Refrigerant boiling inside this part cools the open bath of a laboratory chiller. Heights and positions are in mm from the bath's axis at its inside floor, x right and y to the rear.
- Take 200 W from coolant at 0 °C, through at least 0.06 m² of surface.
- The bath is 160 mm across. Leave the middle 125 mm free for a flask, float switch and pipes, except where the connections run.
- Cooling stops when the liquid falls to about 124; the cooling surface must still be covered.
- Connections leave through glands for 8 mm tube at (−56, 20), the feed, and (−35, 42). The glands' nuts reach up to 20.
- Both end at −224. There the feed takes a plug with a 5.9 mm shank, and the other end enters a tube of 8.1 mm bore.
- Liquid refrigerant must not run out toward the compressor at a stop.
- Pressure: at most 22 bar. Coolant: water with glycol or ethanol, down to −20 °C.
- Quantity: 1,500 a year.

A coil along the wall gives the surface and leaves the middle free. It has 6.6 turns of 8 mm tube on a 68 mm radius: 2.82 m × π × 0.008 m = 0.071 m², so 200 W is 2.8 kW/m². It is 144 mm across outside and 128 mm inside. A pitch of 12 mm leaves 4 mm between turns for the coolant.

Copper conducts well and bends easily; 10 µm of nickel keeps the coolant off it. The outlet's leg runs down inside the turns, where a CNC bender cannot swing it. So its two bends are made first, the coil is wound over it on a drum with a groove for the leg, and the inlet is bent last, with the drum out. With a 1 mm wall, 22 bar gives 2.2 × 8 / (2 × 1) = 8.8 MPa. The wall also leaves a 6 mm bore for the plug.

The lowest turn's centre lies 40 mm above the floor: 20 mm for the gland and 20 mm for the bend above it. The top turn ends at 123 mm, just under the stopping level. Refrigerant enters at the foot and leaves from the top turn, so liquid stays in the coil at a stop.

The model, in CadQuery:

```python
"""Evaporator."""

import math
import cadquery as cq

HEIGHT = 590
SKIN = 1
TANK_DEPTH = 190
SEAL = 5
TANK_Z = HEIGHT - SKIN - SEAL - TANK_DEPTH  # its floor, inside
COIL_R, COIL_PITCH, COIL_TURNS, COIL_START, COIL_LIFT, COIL_BEND, COIL_LEAD = 68, 12, 6.6, 216, 40, 20, 24
COLD_IN = (-56, 20)
COLD_OUT = (-35, 42)
COLD_TUBE = (8, 1)
TAIL_Z = 170
Y = cq.Vector(0, 1, 0)
Z = cq.Vector(0, 0, 1)


def turned(x, y, angle):
    """A point or direction in the XY plane, turned about Z by an angle in degrees."""
    a = math.radians(angle)
    return cq.Vector(x * math.cos(a) - y * math.sin(a), x * math.sin(a) + y * math.cos(a), 0)


def coiled(before, radius, pitch, turns, leads, after, bend):
    """A helix that runs on straight by its leads at both ends, and then through the corners before and after it."""
    coils = [
        cq.Wire.makeHelix(pitch, pitch * min(1, turns - k), radius, cq.Vector(0, 0, k * pitch)).Edges()[0]
        for k in range(math.ceil(turns))
    ]
    start, end, onward = coils[0].startPoint(), coils[-1].endPoint(), turned(0, 1, 360 * turns)
    lead_in = cq.Wire.makePolygon([*before, start - Y * leads[0], start]).fillet(bend)
    lead_out = cq.Wire.makePolygon([end, end + onward * leads[1], *after]).fillet(bend)
    return cq.Wire.assembleEdges([*lead_in.Edges(), *coils, *lead_out.Edges()])


def pipe(path, d, wall):
    return (
        cq.Workplane(cq.Plane(path.startPoint(), normal=path.tangentAt(0)))
        .circle(d / 2)
        .circle(d / 2 - wall)
        .sweep(path, transition="transformed")
    )


def evaporator_path():
    """About the foot of the helix, which starts on +x. To stand in the bath, the model is turned by 216° about Z and raised 40 mm from the floor. It is fed at the foot and left at the top, so liquid stays in it at a stop."""
    drop, top = Z * (TAIL_Z - TANK_Z - COIL_LIFT), Z * (COIL_PITCH * COIL_TURNS)
    feed, riser = (turned(*p, -COIL_START) for p in (COLD_IN, COLD_OUT))
    return coiled(
        [feed + drop, feed],
        COIL_R,
        COIL_PITCH,
        COIL_TURNS,
        (COIL_LEAD, COIL_LEAD),
        [riser + top, riser + drop],
        COIL_BEND,
    )


result = pipe(evaporator_path(), *COLD_TUBE)
```
